The upright sides of a flameproof mining transformer are built from panels that hold 10 bar in a water test and also serve as the main cooling surface, in still air at up to 40 °C. Taking the shell's centre plane and mid-height as datum, a panel's inner face lies 380 mm out; strips close it 392 mm above and below, reaching from 375 to 495 mm out; like panels butt against it 200 mm to either side of its middle; and two flat bars 75 mm high, centred 230 mm above and below, cross its inner face and take the shell's lengthwise pull. The works has a modest forming press and money for small dies only, and must make 1,200 panels a year.

Pressure wants a deep section here, and cooling wants a large surface. Upright ribs pressed into 5 mm S355 sheet give both.

- **Strength:** the ribs are 102 mm deep at 80 mm pitch and span the 784 mm between the strips. One rib takes 80 N/mm x 784² / 8 = 6.1 kN m on about 27 cm³, or roughly 225 MPa. A flat wall would need about 45 mm of plate for the same stress.
- **Cooling:** each 80 mm of wall unfolds to about 255 mm of sheet. Ribs 38 mm wide leave 42 mm between them for rising air.
- **Pressing:** all ribs are alike, with 8 mm inside bends, so one small die forms them one at a stroke.
- **Panel length:** five ribs make 400 mm. Each end falls in the middle of a valley 26 mm flat, so the butt weld lies on flat sheet, away from the bends.
- **Crests:** they reach 482 mm out, 13 mm inside the strips' edge, which leaves a ledge for the weld.

The model, in build123d:

```python
"""Corrugated wall. The origin is at the panel's middle and mid-height, on its inner face, 380 mm out from the shell's centre plane; x runs along the wall, y outward and z up."""

from build123d import *

WALL_T = 5
WALL_H = 784
RIB_PITCH = 80
PANEL_RIBS = 5  # a wall is butt welded from pressed panels, with the seams in its valleys
RIB_W, RIB_DEPTH, RIB_R = 38, 102, 8


def row(count, pitch):
    return [(k - (count - 1) / 2) * pitch for k in range(count)]


ribs = PANEL_RIBS
margin = 0

start, end = -ribs * RIB_PITCH / 2, ribs * RIB_PITCH / 2 + margin

def face_line(half, root, crest, root_r, crest_r):
    folds = [p for x in row(ribs, RIB_PITCH) for p in (
        (x - half - root_r, root), (x - half, root + root_r), (x - half, crest - crest_r), (x - half + crest_r, crest),
        (x + half - crest_r, crest), (x + half, crest - crest_r), (x + half, root + root_r), (x + half + root_r, root))]
    points = [(start, root), *folds, (end, root)]
    flats = [Edge.make_line(a, b) for a, b in zip(points[::2], points[1::2])]
    headings = ribs * [(1, 0), (0, 1), (1, 0), (0, -1)]
    return flats + [Edge.make_tangent_arc(a, heading, b) for a, heading, b in zip(folds[::2], headings, folds[1::2])]

inside = face_line(RIB_W / 2 - WALL_T, 0, RIB_DEPTH - WALL_T, RIB_R + WALL_T, RIB_R)
outside = face_line(RIB_W / 2, WALL_T, RIB_DEPTH, RIB_R, RIB_R + WALL_T)
ends = [Edge.make_line((x, 0), (x, WALL_T)) for x in (start, end)]
with BuildPart() as part:
    with BuildSketch(Plane.XY.offset(-WALL_H / 2)):
        add(Face(Wire(inside + outside + ends)))
    extrude(amount=WALL_H)

result = part.part
```
